This end rib caps the fuselage's left wing stub on a survey drone whose wings come off without tools. In mm: x outward from the centreline, y aft from the leading edge, z up.

- It is bonded to a foam stub at x 94 and meets the wing's rib at x 105. Section: 300 chord, 35 high, flat underside at z 109.
- Joiner tubes, Ø18, at y 39 and 184, z 121, run in Ø19 sleeves that end at x 96.5.
- Over each joiner the wing pushes in a half-round nose: radius 12, above z 126, from x 105 to 97. Its play is taken up once, from above, at x 100.3.
- Latch catch: seat at z 142, two 2.2 screws at x 96.2, y 84 and 92; pull 57 N outward.
- Socket: flange 53 × 12.5 × 0.8, front at x 101.4, centre y 135, z 122; body 41 × 10; fixings 47 apart; floats 0.5 each way.
- 300 yearly.

Stepped bores, half-round pockets and a floating socket all meet in 11 mm of thickness. Printing in PA12 powder makes that in one piece, and 300 a year wouldn't repay a mould with its slides.

The joiners get 18.3 mm bores with 0.8 mm lead-ins. Each sleeve sits in a 19.2 mm seat that opens straight into the nose's pocket, which is 0.2 mm larger than the nose. Above each pocket a boss takes an M4 threaded insert, so a screw can be run down onto the nose and locked.

The socket's flange lies in a recess with 0.6 mm round it. The recess floor takes the push when the wing's plug goes in, and two 6.4 mm bosses hold the fixings.

Under the catch the nylon stays solid for 9 mm, because its screws carry the latch's 57 N. Elsewhere three bays are hollowed from the inboard side, leaving 1.2 mm walls, and two windows pierce the face.

CAD program (OpenSCAD, mm):

```openscad
// Left fuselage rib.

$fn = 96;
eps = 0.01;

SIDES = [1, -1];  // left, right
GLUE = 0.1;  // bond line
LEAD_IN = 0.5;  // chamfer of bores and spigots
M4_INSERT = 5;
PILOT = 1.8;
MAIN_Y = 39;  // the wing's spars lie under the root screws
REAR_Y = 184;
WING_Z = 109;  // flat underside
CHORD = 300;
THICK = 35;
EDGE = 3;  // the trailing edge's thickness
STUB_X = 94;
JOINT_X = 105;
UPPER = [[0, 0.3], [0.0125, 0.466], [0.05, 0.675], [0.1, 0.82], [0.2, 0.97], [0.3, 1], [0.45, 0.95], [0.6, 0.81], [0.8, 0.49]];
LOWER_FLAT = 0.06;
SPAR_Z = 121;
SPARS = [MAIN_Y, REAR_Y];
JOINER_D = 18;
CENTRE_SLEEVE_D = 19;
CENTRE_SLEEVE_HALF = 96.5;
SPIGOT_D = 24;
SPIGOT_LENGTH = 8;
SPIGOT_Z = SPAR_Z + 5;  // the wing rib's nylon saddles lie over both joiners, from this height up
// the root screws are run down once until they touch the saddles, and locked, with their heads so far off their seats
LOCK_X = 100.3;
LOCK_LENGTH = 6;
LOCK_SPARE = 0.6;
LOCK_Z = SPAR_Z + SPIGOT_D / 2 + LOCK_LENGTH - LOCK_SPARE;
CONNECTOR_Y = 135;
CONNECTOR_Z = 122;
CONNECTOR_FLANGE = [53, 12.5, 0.8];
CONNECTOR_BODY = [41, 10, 8];
CONNECTOR_HOLES = 47;
PLUG_FACE = 3;  // the plug's flange lies so far inside the wing rib
CONNECTOR_MATED = 6.6;  // a mated pair's flanges stand 6.1 to 6.9 apart
SOCKET_FACE = PLUG_FACE - CONNECTOR_MATED;
FLOAT = 0.5;
CONNECTOR_BOSS = 6.4;
TOGGLE_Y = 88;
TOGGLE_Z = 142;
TOGGLE_X = 110.2;
TOGGLE_REACH = 8.5;
CATCH_SCREWS = [[-5, -4], [-5, 4]];
// the shut latch takes up the play in its pivots and screw holes, and then springs its bail
TOGGLE_PLAY = 0.3;
BAIL_SPRUNG = 0.2;
CATCH_X = TOGGLE_REACH + TOGGLE_PLAY + BAIL_SPRUNG;  // from the lever's pivot
RIB_WALL = 1.2;
SEAT_WALL = 1.5;
RIB_BAYS = [[12, 26], [52, 171], [197, 280]];
RIB_WINDOWS = [[80, 121.5, 44, 17], [226, 117.5, 48, 9]];  // y, z, length and height, in the root ribs' mating faces

seat = JOINT_X + SOCKET_FACE - CONNECTOR_FLANGE[2];
play = FLOAT + GLUE;

// The aerofoil's upper side: a cubic spline through top, at the parameters knots,
// with the end tangents ways.
top = concat([for (p = UPPER) [CHORD * p[0], WING_Z + THICK * p[1]]], [[CHORD, WING_Z + EDGE]]);
knots = concat([for (p = UPPER) sqrt(p[0])], [1]);
last = len(top) - 1;
ways = [[0.03 * THICK, 1.4 * THICK], [2 * CHORD, 2.3 * (top[last][1] - top[last - 1][1]) / 0.2]];

function gap(i) = knots[i + 1] - knots[i];
function rise(i) = (top[i + 1] - top[i]) / gap(i);

// The tridiagonal system of the tangents: elimination, then back substitution.
function pivot(i) = 2 * (gap(i - 1) + gap(i)) - gap(i) * upper(i - 1);
function upper(i) = i == 0 ? 0 : gap(i - 1) / pivot(i);
function right(i) = i == 0 ? ways[0]
    : (3 * (gap(i) * rise(i - 1) + gap(i - 1) * rise(i)) - gap(i) * right(i - 1)) / pivot(i);
function tangent(i) = i == last ? ways[1] : right(i) - upper(i) * tangent(i + 1);

tangents = [for (i = [0:last]) tangent(i)];

// Points of a cubic Bezier curve, without its end point.
function bezier(a, b, c, d, steps = 16) = [
    for (i = [0:steps - 1])
        let (s = i / steps, r = 1 - s)
            r * r * r * a + 3 * r * r * s * b + 3 * r * s * s * c + s * s * s * d
];

// Extrudes an outline in y and z from x0 to x1.
module along_x(x0, x1) {
    translate([x0, 0, 0])
        rotate([90, 0, 90])
            linear_extrude(height = x1 - x0)
                children();
}

module oblong(u0, u1, v0, v1) {
    translate([u0, v0])
        square([u1 - u0, v1 - v0]);
}

module disc(u, v, d) {
    translate([u, v])
        circle(d = d);
}

// The chamfer of a bore that begins at the origin and runs along z.
module mouth(d, size = LEAD_IN) {
    translate([0, 0, -eps])
        cylinder(h = size + 2 * eps, r1 = d / 2 + size + eps, r2 = d / 2 - eps);
}

// The wing's section at the root.
module aerofoil() {
    flat = [CHORD * LOWER_FLAT, WING_Z];
    polygon(concat(
        [for (i = [0:last - 1])
            each bezier(top[i], top[i] + tangents[i] * gap(i) / 3,
                        top[i + 1] - tangents[i + 1] * gap(i) / 3, top[i + 1])],
        [top[last], [CHORD, WING_Z]],
        bezier(flat, [CHORD * LOWER_FLAT / 2, WING_Z], [0.1, WING_Z + 0.08 * THICK], top[0], 32)
    ));
}

// The outline of a root connector's flange or body, in y and z.
module round_connector(size, grow) {
    wide = size[0] / 2 + grow;
    high = size[1] / 2 + grow;
    oblong(CONNECTOR_Y - wide, CONNECTOR_Y + wide, CONNECTOR_Z - high, CONNECTOR_Z + high);
}

module connector_holes(d) {
    for (s = SIDES)
        disc(CONNECTOR_Y + s * CONNECTOR_HOLES / 2, CONNECTOR_Z, d);
}

// The outline of a wing rib's saddle over a joiner, in y and z.
module saddle(y, grow = 0) {
    intersection() {
        disc(y, SPAR_Z, SPIGOT_D + 2 * grow);
        oblong(y - SPIGOT_D, y + SPIGOT_D, SPIGOT_Z - grow, 150);
    }
}

module rib_windows() {
    for (w = RIB_WINDOWS)
        hull()
            for (s = SIDES)
                disc(w[0] + s * (w[2] - w[3]) / 2, w[1], w[3]);
}

// The bays between the spars, with solid material left under the toggle's catch.
module hollow() {
    difference() {
        intersection() {
            translate([0, -RIB_WALL])
                aerofoil();
            for (bay = RIB_BAYS)
                oblong(bay[0], bay[1], WING_Z + RIB_WALL, 150);
        }
        oblong(TOGGLE_Y - 8, TOGGLE_Y + 8, TOGGLE_Z - 9, 150);
    }
}

module spar_cuts(y) {
    along_x(STUB_X - 1, JOINT_X + 1)
        disc(y, SPAR_Z, JOINER_D + 0.3);
    along_x(STUB_X - 1, CENTRE_SLEEVE_HALF + GLUE)
        disc(y, SPAR_Z, CENTRE_SLEEVE_D + 2 * GLUE);
    along_x(CENTRE_SLEEVE_HALF + GLUE - eps, CENTRE_SLEEVE_HALF + GLUE + SPIGOT_LENGTH + 1)
        saddle(y, 0.2);
    translate([JOINT_X, y, SPAR_Z])
        rotate([0, -90, 0])
            mouth(JOINER_D + 0.3, 0.8);
    translate([STUB_X, y, SPAR_Z])
        rotate([0, 90, 0])
            mouth(CENTRE_SLEEVE_D + 2 * GLUE);
    translate([LOCK_X, y, LOCK_Z]) {
        cylinder(h = 10, d = 7.8);
        translate([0, 0, -LOCK_LENGTH - 2])
            cylinder(h = LOCK_LENGTH + 2 + eps, d = M4_INSERT);
    }
}

module toggle_cuts() {
    translate([STUB_X - 1, TOGGLE_Y - 8, TOGGLE_Z])
        cube([JOINT_X - STUB_X + 2, 16, 5]);
    for (p = CATCH_SCREWS)
        translate([TOGGLE_X - CATCH_X + p[0], TOGGLE_Y + p[1], TOGGLE_Z - 8])
            cylinder(h = 8 + eps, d = PILOT);
}

difference() {
    union() {
        difference() {
            along_x(STUB_X, JOINT_X)
                aerofoil();
            along_x(STUB_X - 1, JOINT_X - RIB_WALL)
                hollow();
        }
        for (y = SPARS)
            translate([LOCK_X, y, LOCK_Z])
                mirror([0, 0, 1])
                    cylinder(h = 4, d = 9);
        // the socket's flange lies in a recess, whose floor takes the push of the plug
        along_x(seat - SEAT_WALL, JOINT_X)
            round_connector(CONNECTOR_FLANGE, play + SEAT_WALL);
        along_x(STUB_X, seat)
            connector_holes(CONNECTOR_BOSS);
    }
    along_x(STUB_X - 1, JOINT_X + 1)
        rib_windows();
    for (y = SPARS)
        spar_cuts(y);
    toggle_cuts();
    along_x(seat, JOINT_X + 1)
        round_connector(CONNECTOR_FLANGE, play);
    along_x(STUB_X - 1, JOINT_X + 1) {
        round_connector(CONNECTOR_BODY, FLOAT);
        connector_holes(PILOT);
    }
}
```
